- Job: a flat support for thin etched printing foils, over which a magnetic ink cup slides.
- Foils are 100 x 214 x 0.5 mm. Foil and support together must be as high as the 10 mm solid plates used in the same bed.
- Datum: middle of the left end. Foil holes: 4 mm register hole at x = 6, y = +32 or -32; 5 mm screw holes at x = 16, y = ±41.
- The bed's channel is 100.3 mm wide and 6 mm deep. A fixed stop meets the left end; two screws push on the right end, 5 mm above the floor, with 800 N each.
- The cup's ring, 90 mm across, comes within 4 mm of each end.
- The cup's magnets must hold through the foil.
- Pad force 300 N; ink and solvent wiped off daily.
- 400 a year.

A 10 mm stack less a 0.5 mm foil leaves 9.5 mm. The magnets need iron under the foil, so the plate is steel: C45 flat bar, sawn to 214 x 100 mm, drilled, and ground on both faces. Any hollow would show as a leak under the cup's ring.

Two M5 threads at x = 16, y = ±41 take button-head screws that clamp the foil's end. With the ring at its left end, the heads stay about 3 mm outside it.

Both possible register holes are reamed to 3.98 mm, so that a 4 mm pin presses into the one the foil needs. All holes go through, so they can be cleaned of ink.

The faces are oiled and not coated, to keep them as ground. The price is that the plate rusts if it is wiped dry with solvent and left.

CAD program (FreeCAD, mm):

```python
"""Backing plate."""

import FreeCAD as App
import Part
from FreeCAD import Vector

M5 = 5
PLATE_L, PLATE_W, PLATE_T = 214, 100, 9.5  # takes stock 100 x 214 etched foils
FOIL_SCREWS = [(16, y) for y in (-41, 41)]
PIN_HOLES = [(6, y) for y in (-32, 32)]
PIN_D = 4
PIN_BORE = PIN_D - 0.02  # undersize dowel reamer

plate = Part.makeBox(PLATE_L, PLATE_W, PLATE_T, Vector(0, -PLATE_W / 2, 0))
holes = [
    Part.makeCylinder(d / 2, PLATE_T + 2, Vector(x, y, -1))
    for points, d in ((FOIL_SCREWS, M5), (PIN_HOLES, PIN_BORE))
    for x, y in points
]
plate = plate.cut(holes)

result = plate
Part.show(result)
```
